- Supports a sprung side roller that pushes timber against the fence of a moulder's infeed table.
- Datum: the table's vertical front face, at the level of its top.
- The roller's housing is 44 mm wide, lies on this part level with the table's top, and slides straight in and out by 130 mm.
- Two M8 hexagon bolts, 20 mm apart, clamp the housing from below through 12 mm. Over the travel their axes lie between 17 and 167 mm in front of the table. The travel must end at firm stops.
- The table's front edge is 34 mm deep.
- Nothing may stand above the table's top.
- Load: 300 N if timber is rested on the outer end; about 175 N outward from the roller.
- Dust and resin; 720 a year.

The housing needs a flat track and a clamp that works anywhere along it. A cantilever with a slot gives both. It stands 185 mm out from the table and is about 60 mm wide.

The slot is 9 mm wide through a 12 mm top. Below that it opens to 24 mm, so that the bolt heads can travel inside. Its ends meet the bolts at both limits and are the stops.

With 300 N at the outer end, the moment at the root is about 51 N m. The section there, 34 mm deep with 18 mm walls beside the slot, sees about 7 MPa, little for grey iron. The underside therefore rises to 26 mm at the outer end.

At the table the bracket widens to 108 mm for two M8 screws, 88 mm apart. Seats are milled for their heads.

Sand casting suits the taper and the wide foot. The bracket draws downward from its top. The top, back, slot, screw seats and screw holes are machined.

The model, in build123d:

```python
"""Presser bracket. Its origin is level with the table's top and 35 mm in front of the table's front face; y points to the table."""

import math
from collections import namedtuple
from build123d import *

ADD, CUT = Mode.ADD, Mode.SUBTRACT
UP = (0, 0, 1)
RIGHT = (1, 0, 0)
AFT = (0, 1, 0)
Screws = namedtuple("Screws", "kind d length grip way places")
CAP = "Cap screw"
HEX = "Hex bolt"
CLEARANCE = {3: 3.4, 4: 4.5, 5: 5.5, 6: 6.6, 8: 9, 10: 11, 12: 13.5, 16: 17.5}
COUNTERBORE = {3: 6.5, 4: 8, 5: 10, 6: 11, 8: 15, 10: 18, 12: 20}
DRAFT = 1.1
CAST_STOCK = 3
CAST_FILLET = 5


def about(middle, size):
    return middle - size / 2, middle + size / 2


def polar(r, angle):
    return r * math.cos(math.radians(angle)), r * math.sin(math.radians(angle))


def aimed(point, way, x_dir=None):
    """The place whose z axis points along way."""
    return Plane(origin=point, x_dir=x_dir or (AFT if abs(Vector(way).X) > 0.99 else Vector(RIGHT) - Vector(way) * Vector(way).X), z_dir=way).location


FRONT_Y = 35
WIDTHS = (20, 150)
WIDTH = 70
WIDTH_RANGE = (WIDTH - WIDTHS[1], WIDTH - WIDTHS[0])
TABLE_T = 34
PRESSER_BRACKET_Y = -150
PRESSER_BRACKET_SCREWS = Screws(CAP, 8, 25, 12, AFT, [(x, FRONT_Y, -20) for x in (-44, 44)])
PRESSER_CLAMP_BOLTS = Screws(HEX, 8, 20, 12, UP, [(0, y, 0) for y in (-52, -32)])
PRESSER_SLOT = [y + travel - math.copysign(0.5, travel) for (_, y, _), travel in zip(PRESSER_CLAMP_BOLTS.places, WIDTH_RANGE)]


def across(axis, at):
    """The sketch plane square to an axis: y and z across X, x and z across Y, x and y across Z."""
    return {"X": Plane.YZ.offset(at), "Y": Plane.XZ.offset(-at), "Z": Plane.XY.offset(at)}[axis]


def pushed(sketch, axis, span, mode):
    extrude(sketch, span[1] - span[0], dir={"X": RIGHT, "Y": AFT, "Z": UP}[axis], mode=mode)


def outline(points, plane):
    """A closed sketch through (u, v), or (u, v, radius) at a rounded corner."""
    with BuildSketch(plane) as sketch:
        Polygon(*[p[:2] for p in points], align=None)
        for u, v, radius in (p for p in points if len(p) > 2):
            fillet(sketch.vertices().sort_by_distance((u, v, 0))[0], radius)
    return sketch.sketch


def rectangle(us, vs, radius=0):
    return [(u, v, radius) if radius else (u, v) for u, v in ((us[0], vs[0]), (us[1], vs[0]), (us[1], vs[1]), (us[0], vs[1]))]


def prism(points, axis, span, mode=ADD):
    pushed(outline(points, across(axis, span[0])), axis, span, mode)


def block(xs, ys, zs, mode=ADD):
    with Locations((sum(xs) / 2, sum(ys) / 2, sum(zs) / 2)):
        Box(abs(xs[1] - xs[0]), abs(ys[1] - ys[0]), abs(zs[1] - zs[0]), mode=mode)


def drafted(points, axis, parting, *ends):
    """A cast form: its outline in the parting plane, drawn with draft to each end."""
    plane = across(axis, parting)
    for end in ends:
        way = (across(axis, end).origin - plane.origin).normalized()
        with BuildPart(mode=Mode.PRIVATE) as half:
            extrude(outline(points, plane) if isinstance(points, list) else plane * points, abs(end - parting), dir=way)
            draft(half.faces().filter_by(plane, reverse=True), Plane(plane.origin, z_dir=way), DRAFT)
        add(half.part)


def lever(a, da, b, db, plane=Plane.XY):
    """A sketch of two circles and the tangents between them: a lever, a slot, a belt's outline."""
    heading = math.degrees(math.atan2(b[1] - a[1], b[0] - a[0]))
    spread = math.degrees(math.acos((da - db) / 2 / math.dist(a, b)))
    first = [Vector(a) + Vector(polar(da / 2, heading + turn)) for turn in (spread, 180, -spread)]
    second = [Vector(b) + Vector(polar(db / 2, heading + turn)) for turn in (-spread, 0, spread)]
    with BuildSketch(plane) as sketch:
        with BuildLine():
            ThreePointArc(*first)
            Line(first[2], second[0])
            ThreePointArc(*second)
            Line(second[2], first[0])
        make_face()
    return sketch.sketch


def link(a, da, b, db, axis, span, mode=ADD):
    pushed(lever(a, da, b, db, across(axis, span[0])), axis, span, mode)


def slot(width, a, b, axis, span):
    link(a, width, b, width, axis, span, CUT)


def drill(d, places, way, span):
    with Locations(*[aimed(Vector(p) + Vector(way) * (sum(span) / 2), way) for p in places]):
        Cylinder(d / 2, abs(span[1] - span[0]), mode=CUT)


def cleared(screws, sunk=0):
    drill(CLEARANCE[screws.d], screws.places, screws.way, (-screws.grip, 0))
    if sunk:
        drill(COUNTERBORE[screws.d], screws.places, screws.way, (-screws.grip - sunk, -screws.grip))


def presser_bracket_form():
    """As cast, top down in the mould."""
    stock = CAST_STOCK + 1
    front, back = FRONT_Y - PRESSER_BRACKET_SCREWS.grip - stock, FRONT_Y + stock
    half = [(30, PRESSER_BRACKET_Y, 3), (30, front, CAST_FILLET), (54, front), (54, back)]
    with BuildPart() as form:
        drafted([*half, *[(-x, *rest) for x, *rest in half[::-1]]], "Z", CAST_STOCK, -TABLE_T)
        prism([(back, CAST_STOCK), (PRESSER_BRACKET_Y, CAST_STOCK), (PRESSER_BRACKET_Y, -26, 5), (front - 10, -TABLE_T), (back, -TABLE_T)], "X", about(0, 120), Mode.INTERSECT)
    return form.part


def presser_seats():
    """They are milled for the heads of the bracket's screws."""
    seat = FRONT_Y - PRESSER_BRACKET_SCREWS.grip
    return [rectangle(xs, (seat - 16, seat), 6) for xs in ((-70, -31), (31, 70))]


with BuildPart() as bracket:
    add(presser_bracket_form())
    block(about(0, 120), (PRESSER_BRACKET_Y, FRONT_Y), (-TABLE_T, 0), Mode.INTERSECT)
    for seat in presser_seats():
        prism(seat, "Z", (-TABLE_T, 0), CUT)
    slot(9, *[(0, y) for y in PRESSER_SLOT], "Z", (-TABLE_T, 0))
    slot(24, *[(0, y) for y in PRESSER_SLOT], "Z", (-TABLE_T, -PRESSER_CLAMP_BOLTS.grip))
    cleared(PRESSER_BRACKET_SCREWS)

result = bracket.part
```
